Two upright plates, 20 mm apart, hold the camera in a quadcopter's nose. This is the left one. Datum: the camera's tilt axis, y rearward, z up, in mm.

- Floor: 4 thick, top at z −15, with a slot 2.7 wide from y 2.47 to 7.03 and a notch, open forward, that ends at y −4.4.
- Roof: 2 thick, underside at z 5, slot from y 21.47 to 26.03, notch ending at 15.6. It should clamp the plate.
- The corners of both slots are drilled out, 1.5 across, which leaves the middle 0.67 of each end flat.
- Two M3 standoffs, 5 across and 20 long, join the plates; place them.
- Camera: 20 wide, M2 screws 3 above and below the axis. Its lens, 18.8 across, reaches 9.8 forward, and its body, 19.5 high, 11 back. It looks 25 degrees up and tilts 12 either way. A soft insert must carry it.

A nose landing puts 35 N on each plate. No fibre laminate. 100 a year.

The 35 N bears on the end of a tab. Between the drilled and rounded corners about 0.67 x 1.5 mm of it touches the slot, at some 35 MPa, and 7075-T6 yields near 500. So the slots set the thickness, not the blow: 7075-T6 sheet of 2.5 mm fits them, and leaves a 1.5 mm ledge under a pocket 1 mm deep. The insert's flange lies in that pocket, and windows through the ledge hold its plugs and keep the camera's screws off the metal. But the camera fills the 20 mm between the plates and reaches up to 1.5 mm past the pocket's rear edge, and 2.5 mm at the end of its tilt, where it would lie on bare metal. So a round recess, 22 mm across and centred 6 mm behind the axis, takes the inner face 0.3 mm down there. It reaches past the camera's flat sides, whose rear corners are bevelled, at every tilt, runs out over the plate's rear edge, and stays clear of the standoffs and of both slots. With the pocket and the recess in the inner face, one routing set-up does everything.

The standoffs sit 7 mm in front of the axis and 13.7 mm above and below the lens's centreline. The lens rim, 13.6 mm from the axis, meets them after 12 degrees, so they are also the stops.

Each tab is 4.5 mm long in a 4.56 mm slot. The upper shoulder stands at z 5.05, so the roof presses on it as it is screwed down. Drilled 1.5 mm reliefs clear the inner corners.

CAD program (CadQuery, mm):

```python
"""Left camera plate, drawn about the tilt axis: x rearward and y up (the brief's y and z), z outward from the inner face.

PIVOT_Y, HOOK_Y, BACK_Y, HEEL_Y and the tabs count from the craft's centre; the tilt axis lies at PIVOT_Y.
"""

import cadquery as cq
from math import cos, radians, sin, tan

TOP_T = 2
CAGE_T = 2.5
STANDOFF_L = 20
M3_HOLE = 3.2
WINDOW_R = 1.2
RELIEF_D, RELIEF_IN = 1.5, 0.35  # drilled in the square corners of the tab joints
PIVOT_Y, PIVOT_H, TILT = -52.5, 15, 25
CAGE_POST_U, CAGE_POST_V, CAGE_RIM = 7, 13.7, 2.9
HOOK_Y, BACK_Y = -57, -37  # the plate's edges that lie in the notches of base and top plate
FOOT_TAB, TOP_TAB, TAB_DEEP = (-50, -45.5), (-31, -26.5), 3
HEEL_Y = -41
CAGE_NIP = 0.05  # the upper shoulder stands this much above the roof's underside, so that the roof clamps the plate
CAGE_WINDOW = [(4.5, 6.7), (-6.3, 6.7), (-9.2, -3), (-8.5, -6.7), (4.5, -6.7)]
CAGE_SLOTS = [(-2.6, 9.9, 10.6, 3), (0.4, -10.3, 5.6, 2.4)]  # u, v, length, width
POCKET = [(2.5, 12.3), (-8.5, 12.3), (-10.2, -3), (-9.3, -7.7), (-3, -12.3), (3, -12.3), (5.4, -8), (5.4, 8)]
POCKET_DEEP = 1
RECESS_AT, RECESS_D, RECESS_DEEP = (-6, -0.5), 22, 0.3  # keeps the camera's sides off the metal behind the pocket


def outline(corners, radius=0):
    """A polygon with rounded corners: (x, y), or (x, y, a radius of its own)."""
    points = [c[:2] for c in corners]
    shape = cq.Sketch().polygon([*points, points[0]])
    for x, y, *own in corners:
        if r := own[0] if own else radius:
            shape.reset().vertices(cq.NearestToPointSelector((x, y, 0))).fillet(r)
    return shape.reset()


def turned(x, y, angle):
    a = radians(angle)
    return x * cos(a) - y * sin(a), x * sin(a) + y * cos(a)


def cage(u, v):
    return turned(-u, v, -TILT)


CAGE_POSTS = [cage(CAGE_POST_U, side * CAGE_POST_V) for side in (1, -1)]
FLOOR, CEILING = -PIVOT_H, STANDOFF_L - PIVOT_H
SHOULDER = CEILING + CAGE_NIP
CAGE_RELIEFS = [(y - PIVOT_Y + way * RELIEF_IN, level + rise * RELIEF_IN) for y, way, level, rise in (
    (HOOK_Y, 1, FLOOR, -1), (FOOT_TAB[0], -1, FLOOR, -1), (FOOT_TAB[1], 1, FLOOR, -1), (BACK_Y, 1, SHOULDER, 1), (TOP_TAB[0], -1, SHOULDER, 1))]


def cage_outline():
    hook, back, heel, foot0, foot1, top0, top1 = (y - PIVOT_Y for y in (HOOK_Y, BACK_Y, HEEL_Y, *FOOT_TAB, *TOP_TAB))
    front, high = CAGE_POST_U + CAGE_RIM, CAGE_POST_V + CAGE_RIM
    back_top = high / cos(radians(TILT)) - back * tan(radians(TILT))
    return outline([
        (*cage(front, high), 3), (*cage(front, -high), 3), (hook - 3.5, FLOOR - 2.4, 2), (hook, FLOOR - 2.4, 0.5), (hook, FLOOR, 0),
        (foot0, FLOOR, 0), (foot0, FLOOR - TAB_DEEP, 0.5), (foot1, FLOOR - TAB_DEEP, 0.5), (foot1, FLOOR, 0),
        (heel, FLOOR, 0.5), (heel - 1.2, -9, 4), (heel + 1.5, -2, 3), (top1, CEILING - 3, 1.5),
        (top1, CEILING + TOP_T, 0.5), (top0, CEILING + TOP_T, 0.5), (top0, SHOULDER, 0), (back, SHOULDER, 0), (back, back_top, 2)])


def cage_window():
    return outline([cage(*c) for c in CAGE_WINDOW], WINDOW_R)


def cage_pocket():
    return outline([cage(*c) for c in POCKET], 1.5)


plate = (
    cq.Workplane("XY")
    .placeSketch(cage_outline()).extrude(CAGE_T)
    .cut(cq.Workplane("XY").placeSketch(cage_pocket()).extrude(POCKET_DEEP))
    .pushPoints([cage(*RECESS_AT)]).circle(RECESS_D / 2).cutBlind(RECESS_DEEP)
    .cut(cq.Workplane("XY").placeSketch(cage_window()).extrude(CAGE_T))
    .pushPoints(CAGE_POSTS).circle(M3_HOLE / 2).cutBlind(CAGE_T)
    .pushPoints(CAGE_RELIEFS).circle(RELIEF_D / 2).cutBlind(CAGE_T)
)
for u, v, length, width in CAGE_SLOTS:
    plate = plate.pushPoints([cage(u, v)]).slot2D(length, width, -TILT).cutBlind(CAGE_T)

result = plate
```
